Each leg of a 3.6 kg drone ends in a thin plate that would dig into grass and slip on stone. The foot prevents both.
- Datum: toe of the foot at x 0, ground at z 0.
- The leg is 3 mm thick. Its end is a quadrilateral with corners (x, z) at (17, 21.3), (10.5, 11.3), (30.5, 11.3) and (40, 21.3); the plate goes on upwards and aft.
- Up to 18 N on one foot, on rough ground.
- It must stay on when the drone is lifted, and be replaceable.
- Outdoors, wet or dry.
- Four per drone, 400 a year.

Grip and a little give call for an elastomer. Four hundred a year is too few for a mould, so I print the foot in elastic resin, sole down.

The sole is a long diamond, 36 x 20 mm, about 465 mm² in area. At 18 N it presses with 0.04 MPa, where the bare end of the leg, 20 x 3 mm, would press with 0.3 MPa. From there the body narrows to 6 mm at the top and leans aft with the leg.

A slot follows the leg's end with 0.2 mm of room on every side. It is closed all round, so the leg cannot cut its way out forwards or backwards, and a little adhesive keeps it in place. Below the leg 11 mm of material remains to squash.

The part in CadQuery (millimetres):

```python
"""Foot."""

import cadquery as cq

slip = 0.2
leg_t = 3
foot_h, leg_tip_z = 21.3, 11.3
leg_tip = [(17, foot_h), (10.5, leg_tip_z), (30.5, leg_tip_z), (40, foot_h)]  # from the toe
foot_rows = [(0, [(0, 2.8), (15, 10), (36, 3)]), (8, [(5.5, 2.8), (15.2, 7.3), (32.5, 3.6)]), (foot_h, [(14.5, 2.8), (16, 3), (42.5, 2.8)])]


def both(points):
    """A half outline and its mirror image across the first axis."""
    return [*points, *((x, -y) for x, y in reversed(points))]


def facets(polygons):
    return cq.Solid.makeLoft([cq.Wire.makePolygon(p, close=True) for p in polygons], True)


def make_foot():
    foot = cq.Workplane(obj=facets([[cq.Vector(x, y, z) for x, y in both(half)] for z, half in foot_rows]))
    socket = (
        cq.Workplane("XZ")
        .polyline(leg_tip)
        .close()
        .offset2D(slip, "arc")
        .extrude(leg_t / 2 + slip, both=True)
    )
    return foot.cut(socket)


result = make_foot()
```
